Please design the hatch that closes the upper opening in a welding robot's base. It carries the board with the encoder batteries, and it must come off alone so that a fitter can reach that board and a grease drain behind it.

Measure from the middle of the board. The opening is 114 wide and runs from 31 below to 32 above. The machined seat is 148 wide and ends 49 above. It has four M5 threads, 65 to each side, at 36.5 below and 40 above. A connector panel of 5 mm plate sits on the same seat, with its top edge 43.5 below. The board measures 96 × 56 and stands on four M3 pillars, 43 to each side and 23 above and below. The hatch bears only the board and the knocks of the shop, in welding dust. We need 200 a year.

The hatch has to cover an opening, hold a light board and sit beside a panel of 5 mm plate. A flat plate does all three, so I cut it by laser from mild steel S235, 5 mm thick. Its face is then flush with the panel's.

It is 146 wide and 90.5 high. That leaves 1 mm to the panel below, so either one lifts off without the other, and 1 mm to the seat's edge at the top and sides. The corners have a radius of 7.

Four 5.5 mm holes take the M5 screws. Four 3.4 mm holes for the pillars are drilled afterwards in a jig. The pillars are screwed on from outside, so the board comes away with the hatch, and its cells lie open once the hatch is turned over. Tumbling takes off the sharp edges, and zinc plating protects the steel.

CAD program (FreeCAD, mm):

```python
"""Battery hatch. It comes off alone, with the encoders' cells on its back, and lays the drain of reducer 1 open.

The origin lies on the seat, 86 below the middle of the board; y points down, and z out of the base."""

import FreeCAD as App
import Part
from FreeCAD import Vector

CLEARANCE = {3: 3.4, 4: 4.5, 5: 5.5, 6: 6.6, 8: 9, 12: 13.5, 16: 18}
PANEL_W = 146
PANEL_H = 268
PANEL_T = 5
PANEL_RIM = 16
BOARD_UP = 86
HATCH_UP = 43
HATCH_GAP = 1
HATCH_EDGE = 6
BOARD_HOLES = (46, 86)


def grid(centre, across, along):
    """Places at the corners of a rectangle."""
    return [centre + Vector(i * across / 2, j * along / 2, 0) for i, j in ((1, 1), (-1, 1), (-1, -1), (1, -1))]


HATCH_SPAN = (-PANEL_H / 2, -HATCH_GAP / 2 - HATCH_UP)  # downward from the middle of their seat
HATCH_SCREWS = [Vector(side * (PANEL_W - PANEL_RIM) / 2, y, 0) for side in (-1, 1)
                for y in (HATCH_SPAN[1] - HATCH_EDGE, (PANEL_RIM - PANEL_H) / 2)]
STANDOFFS = grid(Vector(0, -BOARD_UP, 0), *BOARD_HOLES[::-1])


def panel_blank(span, screws):
    blank = Part.makeBox(PANEL_W, span[1] - span[0], PANEL_T, Vector(-PANEL_W / 2, span[0], 0))
    corners = [e for e in blank.Edges if e.BoundBox.ZLength > PANEL_T / 2]
    blank = blank.makeFillet(7, corners)
    return blank.cut([Part.makeCylinder(CLEARANCE[5] / 2, PANEL_T + 2, place - Vector(0, 0, 1)) for place in screws])


hatch = panel_blank(HATCH_SPAN, HATCH_SCREWS)
hatch = hatch.cut([Part.makeCylinder(CLEARANCE[3] / 2, PANEL_T + 2, place - Vector(0, 0, 1)) for place in STANDOFFS])

result = hatch
Part.show(result)
```
